- Rear deck of a dredging robot, between two chassis sides 348 mm apart. It is 410 mm long. Positions run from its front edge and middle line.
- Valve block, 80 × 210 mm, about 12 kg with valves: centre at 110; four M8 screws from below at ±30 across, ±50 along.
- On each side of the block, two 13 mm hoses and four leads go down, 100 to 155 from the middle.
- M6 screws enter the chassis sides level with the deck at 12, 68 and 120.
- Motor banjo bolts, 27 mm hexagons, lie below at 290, at ±85 and ±125; a socket must reach them from above.
- Three socket plates are welded on at 235 to 240.
- Tail post, 40 mm, at 380, and two 25 mm stops at 384, ±67, pass through into a 12 mm brace below, which takes most of the tether's 3.4 kN.
- Under water; 30 a year.

Everything here is an opening or a seat in one flat plate, so I laser-cut it from 5 mm 304 and weld it to the sides. The thick brace handles the tail post's bending; the deck only steadies the post a little higher up.

Two windows of 76 × 190 mm let hoses and leads down beside the valve block. They leave 172 mm of plate in the middle for the block, and 12 mm strips along the chassis sides. Small notches, 5 mm deep, keep the deck's edge clear of the M6 threads in the sides. Where they lie beside the windows, 7 mm of strip remains.

A single slot of 314 × 56 mm opens over all four banjo bolts, so a socket drops straight onto each. Holes for post and stops are 0.4 mm over size, so they locate both before welding. Window and slot corners are rounded by 12 to 15 mm.

CAD program (build123d, mm):

```python
"""Deck. Its front edge lies at y = 480, so a position counted from that edge is y - 480."""

from build123d import *

SIDES = (1, -1)
CLEAR = {3: 3.4, 4: 4.5, 5: 5.5, 6: 6.6, 8: 9, 10: 11, 12: 13.5}
SPROCKET_Y = 770
CHASSIS_A = 174
DECK_T = 5
DECK_YS = (480, 890)
HUMP_SCREW = (492, 264)
HOOP_SCREWS = [(548, 262), (600, 262)]
TAIL_Y = 860
TAIL_TUBE = 35
TAIL_REACH = 60
STOP_D = 25
STOP_OUT = 60
TAIL_BUSH = (40, 44, 15)
MANIFOLD_Y = 590
MANIFOLD_SCREWS = [(x, y) for x in (-30, 30) for y in (-50, 50)]
STOP_PLACES = [Rot(0, 0, -s * TAIL_REACH) * Pos(s * (TAIL_TUBE + STOP_D) / 2, STOP_OUT) for s in SIDES]


def post_holes():
    Circle(TAIL_BUSH[0] / 2 + 0.2, mode=Mode.SUBTRACT)
    with Locations(STOP_PLACES):
        Circle(STOP_D / 2 + 0.2, mode=Mode.SUBTRACT)


with BuildPart() as deck:
    with BuildSketch():
        with Locations((0, sum(DECK_YS) / 2)):
            Rectangle(2 * CHASSIS_A, DECK_YS[1] - DECK_YS[0])
        with Locations([(s * 124, MANIFOLD_Y + 2) for s in SIDES]):
            RectangleRounded(76, 190, 12, mode=Mode.SUBTRACT)  # hoses and cables go down here
        with Locations([(x, MANIFOLD_Y + y) for x, y in MANIFOLD_SCREWS]):
            Circle(CLEAR[8] / 2, mode=Mode.SUBTRACT)
        with Locations([(s * CHASSIS_A, y) for s in SIDES for y, _ in (HUMP_SCREW, *HOOP_SCREWS)]):
            RectangleRounded(10, 14, 3, mode=Mode.SUBTRACT)  # clears the screws of cover and hoop
        with Locations((0, SPROCKET_Y)):
            RectangleRounded(314, 56, 15, mode=Mode.SUBTRACT)  # for a socket on the track motors' banjo bolts
        with Locations((0, TAIL_Y)):
            post_holes()
    extrude(amount=DECK_T)

result = deck.part
```
